Pins for a robot's plastic track: 206 in each robot, about 62,000 a year. Each one hinges two links and must stay in without a clip.

Start from the end that goes in first, at 0 mm. The track is 40 mm wide, and nothing may stick out of either side. The pin passes, in turn, knuckles of one link (1.55 mm holes) at 0 to 3.5, 11 to 15, 25 to 29 and 36.5 to 40, and knuckles of the other (1.7 mm holes) at 3.7 to 10.8 and 29.2 to 36.3. The second link turns on the pin. All knuckles are acetal.

The track pulls with 172 N at most: 137 N from the motor, on top of the 35 N that keeps it taut. Grit and damp hands are normal, oil is not. Dealers press pins in and drive them out again with hand tools.

The pin should turn in one link and grip the other. I make it from drawn 304 wire, 1.5 mm thick, which does not rust in an unoiled joint. At 62,000 a year it is cut, pointed and upset in a header, with no turning.

The last 3 mm are upset to 1.6 mm and knurled to 1.8 mm over the crests. They bite into the 1.55 mm hole of the last knuckle, which is 3.5 mm long, so the knurl never reaches the link that turns. A short point leads the other end through six knuckles. The length is 40 mm, flush on both sides, and the pin drives out the way it came.

Each turning knuckle loads the pin with 86 N over 7.1 mm. The knuckles on either side hold it, and their middles are 11.25 mm apart. As a simple beam that is 86 x (11.25 / 4 - 7.1 / 8) = 166 N mm, or 500 MPa in a 1.5 mm wire. Soft 304 would bend, so I order the wire drawn hard enough to yield at 700 MPa or more.

The model, in build123d:

```python
"""Track pin."""

from build123d import *

LINK_HALF = 20
PIN_D = 1.5
PIN_KNURL, PIN_KNURL_L, PIN_POINT = 1.6, 3, 0.3  # a straight knurl at the outer end, 1.8 over its crests


def outline(corners, plane=Plane.XY):
    """A polygon; a third number rounds that corner."""
    with BuildSketch(plane) as sketch:
        area = sum(a[0] * b[1] - a[1] * b[0] for a, b in zip(corners, [*corners[1:], corners[0]]))
        Polygon(*[c[:2] for c in corners[::1 if area > 0 else -1]], align=None)
        for x, y, radius in (c for c in corners if len(c) == 3):
            fillet(sketch.vertices().sort_by_distance((x, y, 0))[0], radius)
    return sketch.sketch


PIN_BAND = 2 * LINK_HALF - PIN_KNURL_L
PIN_SECTION = [(0, 0), (PIN_D / 2 - PIN_POINT / 2, 0), (PIN_D / 2, PIN_POINT), (PIN_D / 2, PIN_BAND - PIN_POINT), (PIN_KNURL / 2, PIN_BAND),
               (PIN_KNURL / 2, 2 * LINK_HALF), (0, 2 * LINK_HALF)]

with BuildPart() as pin:
    revolve(outline(PIN_SECTION, Plane.XZ), Axis.Z)

result = pin.part
```
